The elbow of a robot arm is a worm that walks round a wheel fixed to the lower link, and this housing, at the forearm's root, holds the worm and encloses the wheel in grease; 120 are needed a year, for outdoor use. From the elbow axis and mid-plane, the wheel is 77.5 mm across; two cheeks close the sides with 77.95 mm spigots and flanges that seat at ±26 mm; and the worm's axis runs along the forearm 48 mm above, in bearings of 32 mm outside diameter from -34 to -24 mm and from 24 to 34 mm. A gear case that carries the forearm bolts on at 46 mm ahead, with a 31.95 mm plug round the worm and a boss on the left, 22 mm high and level with the worm's axis, that reaches back to 37 mm and in to 23.5 mm from the mid-plane, and the drive can push 260 N·m into its end stops. A cable clamp sits on top, held by one M3 screw 5 mm ahead of the elbow axis and 11 mm left of the mid-plane.

Worm and wheel only mesh well if their axes stay 48 mm apart and square, so both bores belong in one stiff piece. It is milled from 6061 block, 52 mm wide.

A 78 mm bore goes right through for wheel and cheeks, in a round body of 46 mm radius. The 7 mm rim takes five M3 threads per side. The worm's bore is 32.03 mm and enters from the front, so both bearings go in one way and share one cut. It breaks into the wheel's chamber, which is where the teeth meet.

At 260 N·m the wheel, with a pitch radius of 36 mm, pushes the worm with 7.2 kN. To the rear, a ledge between 32 and 24 mm diameter takes it at 7,200 / 352 = 20 MPa. To the front, the gear case's plug does.

The front face has two M6 threads above the worm, 16 mm deep, and two shorter M5 below, where the wheel's bore lies behind. A 3 mm pocket on the left clears the boss.

The model, in CadQuery:

```python
"""Elbow housing."""

import math
import cadquery as cq

PITCH = {3: 0.5, 4: 0.7, 5: 0.8, 6: 1, 8: 1.25, 12: 1.5, 16: 1.5, 20: 1.5}  # ISO 261; fine threads from M12 on
EDGE = 0.5
ELBOW_R, ELBOW_X, ELBOW_BORE, ELBOW_TOP, CHEEK_SCREW_R = 46, 26, 78, 74, 42.5
CHEEK_SCREW_ANGLES, ELBOW_CLAMP = (20, 160, 215, 270, 325), (-11, 5)
ELBOW_WORM_Z = 48
ELBOW_WORM_BORE = 32.03
MOTOR_BOSS = (22, 37, -23.5)
ROOT_TOP_SCREWS = [(-17, 68), (17, 68)]
CASE_SCREWS = [(-16, 25), (16, 25)]


def ring_of(radius, angles):
    return [(radius * math.cos(math.radians(a)), radius * math.sin(math.radians(a))) for a in angles]


def tap(face, points, m, depth):
    """Blind tapped holes to cut, running along the normal of the workplane."""
    threads = face.pushPoints(points).circle(m / 2).extrude(depth)
    cores = face.pushPoints(points).circle((m - PITCH[m]) / 2).extrude(depth + 2.5 * PITCH[m])
    return threads.union(cores)


def wrap(plane, *circles):
    """The outline of a band drawn taut round circles (x, y, r), given counter-clockwise."""
    ways = [math.atan2(b[1] - a[1], b[0] - a[0]) - math.acos((a[2] - b[2]) / math.dist(a[:2], b[:2])) for a, b in zip(circles, circles[1:] + circles[:1])]
    rim = lambda c, way: (c[0] + c[2] * math.cos(way), c[1] + c[2] * math.sin(way))
    outline = cq.Workplane(plane).moveTo(*rim(circles[0], ways[0]))
    for b, way, onward in zip(circles[1:] + circles[:1], ways, ways[1:] + ways[:1]):
        outline = outline.lineTo(*rim(b, way))
        if b[2]:
            outline = outline.threePointArc(rim(b, way + (onward - way) % math.tau / 2), rim(b, onward))
    return outline.close()


housing = wrap("YZ", (0, 0, ELBOW_R), (ELBOW_R, ELBOW_TOP, 0), (-22, ELBOW_TOP - 20, 20)).extrude(ELBOW_X, both=True)

# elbow bore, its rims chamfered on both cheeks
housing = housing.cut(cq.Workplane("YZ").circle(ELBOW_BORE / 2).extrude(ELBOW_X, both=True))
housing = housing.faces("<X or >X").edges(cq.selectors.RadiusNthSelector(1)).chamfer(EDGE)

cheek_screws = tap(cq.Workplane("YZ", origin=(-ELBOW_X, 0, 0)), ring_of(CHEEK_SCREW_R, CHEEK_SCREW_ANGLES), 3, 8)
housing = housing.cut(cheek_screws).cut(cheek_screws.mirror("YZ"))

# clears the gear case's boss
boss_y = MOTOR_BOSS[1] - 2.5
boss_room = (
    cq.Workplane("XY")
    .box(ELBOW_X + MOTOR_BOSS[2] + EDGE, 2 * ELBOW_R - boss_y, MOTOR_BOSS[0] + 4, centered=(False, False, True))
    .edges("|X")
    .fillet(5.5)
    .translate((-ELBOW_X, boss_y, ELBOW_WORM_Z))
)
housing = housing.cut(boss_room)

# worm bore, with a narrower step at its end
worm_mouth = cq.Workplane("XZ", origin=(0, ELBOW_R, ELBOW_WORM_Z))
housing = housing.cut(worm_mouth.circle(ELBOW_WORM_BORE / 2).extrude(ELBOW_R + 34))
housing = housing.faces(">Y").edges("%CIRCLE").chamfer(EDGE)
housing = housing.cut(worm_mouth.circle(24 / 2).extrude(ELBOW_R + 35))

front = cq.Workplane("XZ", origin=(0, ELBOW_R, 0))
housing = housing.cut(tap(front, ROOT_TOP_SCREWS, 6, 16))
housing = housing.cut(tap(front, CASE_SCREWS, 5, 9.5))

clamp = cq.Workplane(cq.Plane(origin=(*ELBOW_CLAMP, ELBOW_TOP), xDir=(1, 0, 0), normal=(0, 0, -1)))
housing = housing.cut(tap(clamp, [(0, 0)], 3, 8))

result = housing
```
